This is the right-hand longitudinal member of a slope mower's welded chassis, 300 a year, used outdoors. Measured forward from the rear end of its axis, which stands against an upright sheet wall, it meets 30 mm square legs underneath at 15 and 522 mm, an actuator bracket on top at 164, a 30 mm square guide arm on its inner side at 178, a lever's pivot block on top at 422, and a 30 mm square corner member that leaves inward at 45 degrees from 531. An M8 bolt in a 12 mm sleeve crosses it at 494, 2 mm below the axis, a 5 mm lamp cable runs inside it from end to end, and the actuator pushes its bracket backwards with up to 1,800 N, 80 mm above the axis.

The member has to take welds on three sides and a cable inside, so I saw it from 30 × 30 × 3 square tube in S235, which matches its neighbours' faces. If the actuator's whole moment, 1,800 × 80 = 144 N·m, ran one way along the rail, the stress beside the bracket would be 144,000 / 2,480 = 58 MPa, against a yield of 235.

The tube is 531 mm long on its axis. Its front end is mitred at 22.5 degrees, half the corner's angle, so that both tubes meet with the same section.

A 12.2 mm cross hole takes the sleeve, which keeps the bolt from crushing the walls. With the hole 2 mm below the axis, 7.9 mm stays free above it for the 5 mm cable. The top and bottom walls stay undrilled, as nothing on the mower needs a hole there. The pivot block's foot is 44 mm long and ends at 422 + 22 = 444 mm, so an 8 mm hole at that point would take 8 mm out of the 20 mm weld along its front edge, and any open hole in the top would let rain in on the cable.

The part in CadQuery (millimetres):

```python
"""Right rail."""

from math import radians, tan
import cadquery as cq

TUBE, TUBE_WALL, TUBE_R = 30, 3, 4
RAIL_Z = 340
RAIL_START = 84
RAIL_END = 615
MITRE = 22.5
LEG_Y = 606
GUSSET_BOLTS = ((578, RAIL_Z - 2), (LEG_Y, 292))
CRUSH_HOLE = 12.2


def square_bar(size, r, length):
    return cq.Workplane("XZ").rect(size, size).extrude(-length).edges("|Y").fillet(r)


def sawn_tube(length, end=0):
    """Frame tube along y; a mitre shortens its -x side."""
    b = TUBE * tan(radians(end))
    blank = length + 2 * TUBE
    saw = (
        cq.Workplane("XY")
        .polyline([(-TUBE, 0), (TUBE, 0), (TUBE, length + b), (-TUBE, length - b)])
        .close()
        .extrude(TUBE, both=True)
    )
    return (
        square_bar(TUBE, TUBE_R, blank)
        .cut(square_bar(TUBE - 2 * TUBE_WALL, TUBE_R - TUBE_WALL, blank))
        .intersect(saw)
    )


bolt_y, bolt_z = GUSSET_BOLTS[0]
crush_hole = (
    cq.Workplane("YZ")
    .center(bolt_y - RAIL_START, bolt_z - RAIL_Z)
    .circle(CRUSH_HOLE / 2)
    .extrude(TUBE, both=True)
)

result = sawn_tube(RAIL_END - RAIL_START, end=MITRE).cut(crush_hole)
```
